- Holds the lens that spreads a laser beam into a flat 110° fan, and lets it be centred once before it is cemented.
- Datum: a flat collar, 18 mm across. From it a spigot 11.96 mm across stands 5 mm forwards, with the beam on its axis.
- The lens is 9 mm across and 7 mm long. Its roof-shaped end faces the spigot, with the ridge 0.5 mm ahead of it. The light leaves the flat front end within 2 mm of the axis.
- Adjustment: turn freely, shift 0.5 mm any way, tip slightly.
- A glass window lies 14.1 mm ahead of the collar and must not be touched.
- Build rate: 2,000 a year.

The cell is a cup that sits loosely over the spigot. Its 13 mm socket leaves just over 0.5 mm all round, which is the shift asked for. Three M2.5 set screws at 120°, halfway along the spigot, push it sideways and hold it while the cement sets.

The socket is 5.5 mm deep, which puts the ridge 0.5 mm beyond the spigot. The lens goes in from this side into a 9.05 mm bore, until its flat end meets a 0.8 mm lip. The flat face thus sets the lens square, and the delicate ridge touches nothing. Within the lip the fan widens by 0.8 × tan 55° = 1.1 mm, to about 3.1 mm from the axis; the 7.5 mm opening clears it.

At 13.3 mm long, the cell stays 0.8 mm off the window. It is turned and bored from brass C360 in one set-up, which keeps lip, bore and socket true to each other.

The model, in CadQuery:

```python
"""Lens cell."""

import cadquery as cq

HOLDER_L = 20
SPIGOT_D = 12
SPIGOT_Z = 15
LINE_LENS_D = 9
LINE_LENS_L = 7
CELL_D, CELL_LIP, CELL_BORE, RIDGE_GAP = 18, 0.8, 7.5, 0.5
CENTRING, CELL_SCREWS = 0.5, (90, 210, 330)  # three set screws shift the cell this far each way, to centre the ridge on the beam
BOND = 0.05
EDGE = 0.3
SKIRT = HOLDER_L - SPIGOT_Z
SOCKET_D = SPIGOT_D + 2 * CENTRING
SOCKET = SKIRT + RIDGE_GAP
CELL_L = SOCKET + LINE_LENS_L + CELL_LIP

cell = cq.Workplane("XY").circle(CELL_D / 2).extrude(CELL_L)
for d, depth in ((SOCKET_D, SOCKET), (LINE_LENS_D + BOND, CELL_L - CELL_LIP), (CELL_BORE, CELL_L)):
    cell = cell.cut(cq.Workplane("XY").circle(d / 2).extrude(depth))
cell = cell.faces("<Z").edges().chamfer(EDGE)

screw = cq.Workplane("YZ", origin=(0, 0, SKIRT / 2)).circle(1.25).extrude(CELL_D)
for a in CELL_SCREWS:
    cell = cell.cut(screw.rotate((0, 0, 0), (0, 0, 1), a))

result = cell
```
